In a small camera drone the power switch sits on a circuit board deep under the back, and this part brings it to the surface. It slides in a round guide of 7.3 mm bore. Take the guide's lower end as z = 0. The front of the bore has a slot 1.5 mm wide that runs 2.2 mm up from there. The outer face of the cover above is at z = 5.1 on the bore's axis and rises forward at 8 degrees, with a 7.3 mm hole in it. The top of the switch's plunger, 2 mm across, is at z = -11.5; it needs 3.4 N and moves 0.25 mm. The part goes in from below, must not fall out upward, must not hold the switch down when the mouldings vary, and should lie just under the cover. The maker needs 100,000 a year.

The switch is 11.5 mm below the guide, so the button needs a long stem, and a solid one would sink and cool slowly. I mould it in ABS as a hollow cap with a stem of two crossed ribs, which taper to 4.6 x 0.5 mm at the tip. At 3.4 N they are hardly stressed.

The ribs are only 0.8 mm thick where they join the face, which is 1.4 mm. At 1.5 mm they would be thicker than the face, and a cross would sink into the side that the user sees. Thin as it is, the tip bears on the plunger with about 2 MPa (3.4 N on 1.75 mm2), which ABS carries easily.

The stem ends 11.2 mm below the guide. That leaves 0.3 mm before it touches the plunger, so tolerances don't press the switch. Full travel is 0.55 mm.

A flange 8.8 mm across and 1 mm thick stops under the guide and keeps the button in. The gate sits there, out of sight.

The face is cut at 8 degrees and lies about 0.4 mm under the cover. A sloped face must not turn, so a key 1.2 mm wide runs in the guide's slot. The barrel is 6.9 mm across at the top, and the rim of the face is rounded by 0.4 mm.

CAD program (CadQuery, mm):

```python
"""Power button. Its flange, under the guide in the upper body, is at z = 0."""

import math
import cadquery as cq

DRAFT = math.tan(math.radians(1))
BUTTON_Z = 51.0
BUTTON_D = 7.0
BUTTON_H, BUTTON_SLOPE, BUTTON_KEY = 4.7, 8, 1.2      # its face follows the cover, 0.4 under it
BUTTON_GAP = 0.3
FLIGHT_Z = 37.0
FLIGHT_T = 1.0
SWITCH_H = 0.8
PLUNGER_H = 0.7


def pin(root, tip, d, draft=0.6 * DRAFT):
    """A drafted boss or core pin, d across at its tip."""
    return (
        cq.Workplane("XZ")
        .polyline([(0, root), (d / 2 + draft * (tip - root), root), (d / 2, tip), (0, tip)])
        .close()
        .revolve(360, (0, 0), (0, 1))
    )


reach = BUTTON_Z - FLIGHT_Z - FLIGHT_T - SWITCH_H - PLUNGER_H - BUTTON_GAP
ceiling = BUTTON_H - 1.4

above = (
    cq.Workplane("XY", origin=(0, 0, BUTTON_H))
    .transformed(rotate=(BUTTON_SLOPE, 0, 0))
    .rect(20, 20)
    .extrude(5)
)
button = (
    pin(0, BUTTON_H + 1, BUTTON_D - 0.1)
    .union(cq.Workplane("XY").circle((BUTTON_D + 1.8) / 2).extrude(-1))
    .cut(above)
    .faces(">Z").edges().fillet(0.4)
    .cut(pin(-1.1, ceiling, BUTTON_D - 2.4))
)

# A stem of two crossed ribs, thin enough not to sink the face, and the key that keeps this in line with the cover
rib = (
    cq.Workplane("XY", origin=(0, 0, -reach))
    .rect(2 * 2.3, 2 * 0.25)
    .workplane(offset=reach - 1)
    .rect(2 * 2.8, 2 * 0.35)
    .workplane(offset=ceiling + 0.1 + 1)
    .rect(2 * 2.9, 2 * 0.4)
    .loft(ruled=True)
)
key_h = 2.1
narrowing = 2 * 0.6 * DRAFT * key_h
key = (
    cq.Workplane("XY", origin=(0, BUTTON_D / 2 + 0.2, -0.1))
    .rect(BUTTON_KEY, 1.2)
    .workplane(offset=key_h)
    .rect(BUTTON_KEY - narrowing, 1.2 - narrowing)
    .loft(ruled=True)
)

result = (
    button
    .union(rib)
    .union(rib.rotate((0, 0, 0), (0, 0, 1), 90))
    .union(key)
)
```
